One hand turns a water valve with this lever, with up to 90 N m, and squeezes a trigger hung beneath it. From the stem's axis and the hub's underside: the stem has a 14 mm square up to 30.5 high. The trigger turns on a 6 mm pin at 82 out and 10 up, with a lug 19.8 wide; its heel must stop at 60 out and 17 up. Its spring, 15.5 across, ends at 120 out and 22 up, tilted 10 degrees, and inside it the trigger's pip must be stopped at 9.7 up. Fixed tabs, 12 high, stop the lever's sides near 62 out, 15.5 off its centre line. Handle and fingers have 300 mm from the stem. It lives outdoors; 12,000 a year.

A length of 260 mm leaves 40 for fingers and needs 90 / 0.26 = 346 N at the tip. A hand fills the grip, though, and pulls at its middle, about 212 out, where it must give 90 / 0.212 = 425 N. That is a hard pull for one hand, and not everyone has it. The lever is sand cast in ductile iron as a channel, open below, which houses the trigger and draws from the mould with draft. Powder coat protects it. The square, the pin's holes and the screw's thread are masked, since even 0.06 mm of coat on each face would use up the square's 0.1 mm of play.

The channel is 32 mm wide at the latch and 24 at the grip, with walls that thin from 5.5 mm at the top to about 4 at the lower edge. Where the grip begins, 346 N × 95 mm gives about 30 MPa. Near the tabs the walls reach down to 4.5, so they meet the tabs low, where a push bends them least.

The 36 mm hub has a broached 14.1 mm square. An M8 screw from the side presses on the stem's flat, takes up the play and keeps the lever on.

Inside, two cheeks are milled 20.4 apart to guide the lug. A stud is milled at 17 for the heel. A cast seat holds the spring, and its pip ends the trigger's travel.

The part in CadQuery (millimetres):

```python
"""Lever."""

import math

import cadquery as cq

STOCK, DRAFT, CAST_R = 2, 1.5, 3  # castings: machining stock, draft, inside corners
SQUARE, SQUARE_PLAY, SQUARE_R = 14, 0.1, 1  # ISO 5211 drive square 14
HUB_D, LEVER_H, LEVER_L, LEVER_W, GRIP_W, LEVER_R = 36, 28, 260, 32, 24, 4
TAPER_X, UNDER_Z, GRIP_Z = (122, 165), 6.5, 14.5
PIVOT_X = 82
PIVOT_Z = 10
PIN_D = 6
EAR_Z = 2.5
EAR_END = 99
WALL, CEILING = 5.5, LEVER_H - 4.5  # the channel
RIB_X, RIB_T = 44, 6  # a cross rib in the channel
STOP_X, STOP_Z = 52, 4.5  # from here to the ear the walls reach lower, and meet the fixed tabs
CHEEK_L, CHEEK_GAP, CHEEK_TOP = 20, 20.4, 20  # milled faces that guide the trigger
MARK_X, MARK_PAD = 91, (34, 14, 1.5)  # a low pad on top
SCREW_D = 8
SCREW_Z = 12.5
HEEL_X, HEEL_Z, REST_D = -22, 7, 8  # the heel rests on a stud in the lever, and keeps the spring loaded
TRIGGER_TRAVEL = 20  # degrees, from rest to full squeeze
SPRING_D = 15.5
SPRING_L = 30.5
SPRING_TILT = 10
PIP_R = 5.5
SPRING_FOOT = cq.Location((32.5, 0, -18), (0, 1, 0), SPRING_TILT)
PIVOT = cq.Location((PIVOT_X, 0, PIVOT_Z))
SPRING_HEAD = PIVOT * SPRING_FOOT * cq.Location((0, 0, SPRING_L))


def round_corners(face, radius, x_min, x_max):
    """Round the corners of a flat face that lie between two x positions."""
    return face.fillet2D(radius, [v for v in face.Vertices() if x_min < v.X < x_max])


def rounded_rect(x, y, length, width, radius):
    face = cq.Face.makeFromWires(cq.Workplane("XY", origin=(x, y, 0)).rect(length, width).val())
    return round_corners(face, radius, x - length, x + length)


def drafted(face, top, depth, draft):
    """A solid from the face at z = top downwards; it narrows with a positive draft."""
    outline = face.outerWire()
    foot = outline.offset2D(-depth * math.tan(math.radians(draft)), "intersection")[0]
    solid = cq.Solid.makeLoft([
        outline.moved(cq.Location((0, 0, top))),
        foot.moved(cq.Location((0, 0, top - depth))),
    ])
    return cq.Workplane(obj=solid)


def lever_plan(start, inset):
    """The arm in plan, from x = start: wide at the latch, narrow at the grip."""
    wide, narrow, tip = LEVER_W / 2 - inset, GRIP_W / 2 - inset, LEVER_L - GRIP_W / 2
    outline = (
        cq.Workplane("XY")
        .moveTo(start, -wide)
        .lineTo(TAPER_X[0], -wide)
        .lineTo(TAPER_X[1], -narrow)
        .lineTo(tip, -narrow)
        .threePointArc((tip + narrow, 0), (tip, narrow))
        .lineTo(TAPER_X[1], narrow)
        .lineTo(TAPER_X[0], wide)
        .lineTo(start, wide)
        .close()
    )
    return round_corners(cq.Face.makeFromWires(outline.val()), 100, TAPER_X[0] - 1, TAPER_X[1] + 1)


def stop_height():
    """Top of the trigger's pip at full squeeze, in the lever."""
    foot = PIVOT * cq.Location((0, 0, 0), (0, 1, 0), -TRIGGER_TRAVEL) * SPRING_FOOT
    return foot.toTuple()[0][2] + PIP_R


def lever_casting():
    # the channel, in front of the rib and behind it
    start, rib_start, rib_end = HUB_D / 2 + 2, RIB_X - RIB_T / 2, RIB_X + RIB_T / 2
    short = rounded_rect((start + rib_start) / 2, 0, rib_start - start, LEVER_W - 2 * WALL, CAST_R)
    long = round_corners(lever_plan(rib_end, WALL), CAST_R, rib_end - 1, PIVOT_X)
    short_channel = drafted(short, CEILING, CEILING + 1, -2).edges(">Z").fillet(2)
    long_channel = drafted(long, CEILING, CEILING + 1, -2).edges(">Z").fillet(2)
    for y in (LEVER_W / 2, -LEVER_W / 2):
        cheek = rounded_rect(PIVOT_X, y, CHEEK_L, LEVER_W - CHEEK_GAP + 2 * STOCK, CAST_R)
        long_channel = long_channel.cut(drafted(cheek, CEILING + 1, CEILING + 2, 2))

    casting = drafted(lever_plan(0, 0), LEVER_H, LEVER_H, DRAFT)

    # the lower edge of the side walls, with an ear at the pivot
    outline = (
        cq.Workplane("XZ")
        .moveTo(STOP_X, UNDER_Z)
        .lineTo(STOP_X + 5, STOP_Z)
        .lineTo(PIVOT_X - 14, STOP_Z)
        .threePointArc((PIVOT_X, EAR_Z), (EAR_END, UNDER_Z))
        .lineTo(TAPER_X[0] + 8, UNDER_Z + 2)
        .lineTo(TAPER_X[1], GRIP_Z)
        .lineTo(LEVER_L + 1, GRIP_Z)
        .lineTo(LEVER_L + 1, -1)
        .lineTo(-1, -1)
        .lineTo(-1, UNDER_Z)
        .close()
    )
    under = cq.Face.makeFromWires(outline.val())
    under = round_corners(under, 80, TAPER_X[0] + 7, TAPER_X[1] + 1)
    under = round_corners(under, 8, STOP_X - 1, EAR_END + 1)
    casting = casting.cut(
        cq.Workplane("XZ").add(under.outerWire()).toPending().extrude(LEVER_W, both=True)
    )
    casting = (
        casting.edges()
        .filter(lambda e: e.Center().x > 1 and e.BoundingBox().zmax < GRIP_Z + 1 and e.BoundingBox().xlen > 0.5)
        .fillet(2)
    )

    # the hub
    hub_h = LEVER_H + STOCK
    hub_foot = HUB_D / 2 - hub_h * math.tan(math.radians(DRAFT))
    casting = casting.union(
        cq.Workplane(obj=cq.Solid.makeCone(hub_foot, HUB_D / 2, hub_h, cq.Vector(0, 0, -STOCK)))
    )
    casting = (
        casting.edges()
        .filter(lambda e: UNDER_Z - 1 < e.Center().z < LEVER_H - 1
                and e.Center().x > 0 and e.BoundingBox().xmax < HUB_D / 2)
        .fillet(1.5)
    )
    casting = casting.faces(">Z").edges().fillet(LEVER_R)
    casting = casting.cut(short_channel).cut(long_channel)

    # the spring's seat
    seat = cq.Solid.makeCone(SPRING_D / 2, SPRING_D / 2 + 1.2, 4).moved(SPRING_HEAD)
    casting = casting.union(cq.Workplane(obj=seat))
    # its pip is the trigger's stop
    pip = cq.Solid.makeCone(PIP_R - 2, PIP_R - 0.5, CEILING - stop_height())
    pip = pip.moved(cq.Location((SPRING_HEAD.toTuple()[0][0], 0, stop_height())))
    casting = casting.union(cq.Workplane(obj=pip))
    # the stud on which the heel rests
    stud = cq.Solid.makeCone(REST_D / 2, REST_D / 2 + 0.5, CEILING - PIVOT_Z - HEEL_Z + STOCK)
    stud = stud.moved(cq.Location((PIVOT_X + HEEL_X, 0, PIVOT_Z + HEEL_Z - STOCK)))
    casting = casting.union(cq.Workplane(obj=stud))
    casting = casting.edges(cq.selectors.NearestToPointSelector((PIVOT_X + HEEL_X, 0, CEILING))).fillet(2)

    mark = (
        cq.Workplane("XY", origin=(MARK_X, 0, LEVER_H))
        .slot2D(*MARK_PAD[:2])
        .extrude(MARK_PAD[2], taper=30)
    )
    return casting.union(mark)


lever = lever_casting()
lever = lever.cut(cq.Workplane("XY").circle(HUB_D).extrude(-2 * STOCK))
lever = lever.cut(
    cq.Workplane("XY")
    .rect(SQUARE + SQUARE_PLAY, SQUARE + SQUARE_PLAY)
    .extrude(LEVER_H)
    .edges("|Z")
    .fillet(SQUARE_R)
)
lever = lever.cut(
    cq.Workplane("XY", origin=(PIVOT_X + HEEL_X, 0, PIVOT_Z + HEEL_Z))
    .circle(REST_D / 2 + 1)
    .extrude(-2 * STOCK)
)
lever = lever.cut(
    cq.Workplane("XY", origin=(PIVOT_X, 0, 0))
    .box(CHEEK_L + 4, CHEEK_GAP, CHEEK_TOP, centered=(True, True, False))
)
lever = lever.cut(
    cq.Workplane("XZ", origin=(PIVOT_X, 0, PIVOT_Z))
    .circle(PIN_D / 2)
    .extrude(LEVER_W / 2, both=True)
)
lever = lever.cut(
    cq.Workplane("XZ", origin=(0, 0, SCREW_Z))
    .circle(SCREW_D / 2)
    .extrude(HUB_D)
)

result = lever
```
